Joins a drone's leg to its landing skid. 2,000 a year, the same piece at all four corners.

- Datum: the skid's axis, level and along x.
- Skid: a tube 10 mm across with a 0.5 mm wall. It must slide through and be held anywhere along its length, and come out again.
- Leg: a tube of 16 mm with a 0.7 mm wall, cut square. Its axis meets the skid's axis, leaning 10 degrees from square along the skid. The cut end stops 10 mm short of the skid's axis.
- The leg stays on for good.
- Hard level landing: about 200 N up through each leg, which stands 15 degrees off the vertical.
- Grass, gravel, mud and water.

The two tubes cross at an odd angle and need accurate seats, so the tee is milled from 6061 bar. It is cut from both ends of the sleeve, then stood at the leg's lean for the spigot.

The sleeve is 26 mm long and 15 mm across, with a 10.1 mm bore in which the skid slides. Its 2.45 mm wall takes a tapped M2.5 set screw on the side away from the leg.

The neck is cut square to the leg, so the tube's end seats on it and passes the landing load by contact. A 14.3 mm spigot, 16 mm long, enters the leg with 0.15 mm of glue. It is bored 12 mm to save mass. The sideways part of the load, 52 N at 11 mm, puts only 4.0 MPa into the spigot where its bore ends.

The shape is symmetrical across the skid, so one part serves left and right, front and rear.

The model, in CadQuery:

```python
"""Tee. A sleeve along x. Its neck is cut square to the leg, whose end seats on it, over a hollow spigot.
The origin is where the axes of skid and leg meet; z is square to the skid in the plane of both, 11 degrees off the vertical."""

import math
import cadquery as cq

TUBE_GLUE = 0.15
LEAD_IN = 0.5
LEG_D, LEG_WALL = 16, 0.7
LEG_TWIST, LEG_KNEE = 24, (260, 25.5)  # bend: radius, angle
TEE_D, TEE_L, TEE_SHOULDER = 15, 26, 10
TEE_NECK_L, TEE_SPIGOT_L, TEE_BORE = 19, 16, (12, 15)
SKID_D = 10
SKID_PLAY = 0.1
SET_SCREW_D = 2.5


def sin(angle):
    return math.sin(math.radians(angle))


def cos(angle):
    return math.cos(math.radians(angle))


TEE_SPIGOT_D = LEG_D - 2 * (LEG_WALL + TUBE_GLUE)
TEE_LEAN = math.degrees(math.asin(sin(LEG_TWIST) * sin(LEG_KNEE[1])))
TEE_X = -TEE_SHOULDER * sin(TEE_LEAN)  # the middle of the sleeve lies under the end of the leg


def along_sleeve(diameter):
    """A cylinder as long as the sleeve, on its axis."""
    return (
        cq.Workplane("XY")
        .cylinder(TEE_L, diameter / 2)
        .rotate((0, 0, 0), (0, 1, 0), 90)
        .translate((TEE_X, 0, 0))
    )


def shoulder_z(x):
    """Height of the sloping shoulder at x."""
    return (TEE_SHOULDER + x * sin(TEE_LEAN)) / cos(TEE_LEAN)


bore, depth = TEE_BORE
spigot = (
    cq.Workplane("XZ")
    .polyline([
        (0, 0),
        (TEE_SPIGOT_D / 2, 0),
        (TEE_SPIGOT_D / 2, TEE_SPIGOT_L - LEAD_IN),
        (TEE_SPIGOT_D / 2 - LEAD_IN, TEE_SPIGOT_L),
        (bore / 2, TEE_SPIGOT_L),
        (bore / 2, TEE_SPIGOT_L - depth),
        (0, TEE_SPIGOT_L - depth),
    ])
    .close()
    .revolve(360, (0, 0, 0), (0, 1, 0))
    .translate((0, 0, TEE_SHOULDER))
    .rotate((0, 0, 0), (0, 1, 0), -TEE_LEAN)
)

left, right = TEE_X - TEE_NECK_L / 2, TEE_X + TEE_NECK_L / 2
neck = (
    cq.Workplane("XZ")
    .polyline([(left, 0), (right, 0), (right, shoulder_z(right)), (left, shoulder_z(left))])
    .close()
    .extrude(TEE_D / 2, both=True)
)

set_screw = cq.Workplane("XY", origin=(TEE_X, 0, 0)).circle(SET_SCREW_D / 2).extrude(-TEE_D)  # M2.5 for the set screw

result = (
    neck
    .union(along_sleeve(TEE_D))
    .union(spigot)
    .cut(along_sleeve(SKID_D + SKID_PLAY))
    .cut(set_screw)
)
```
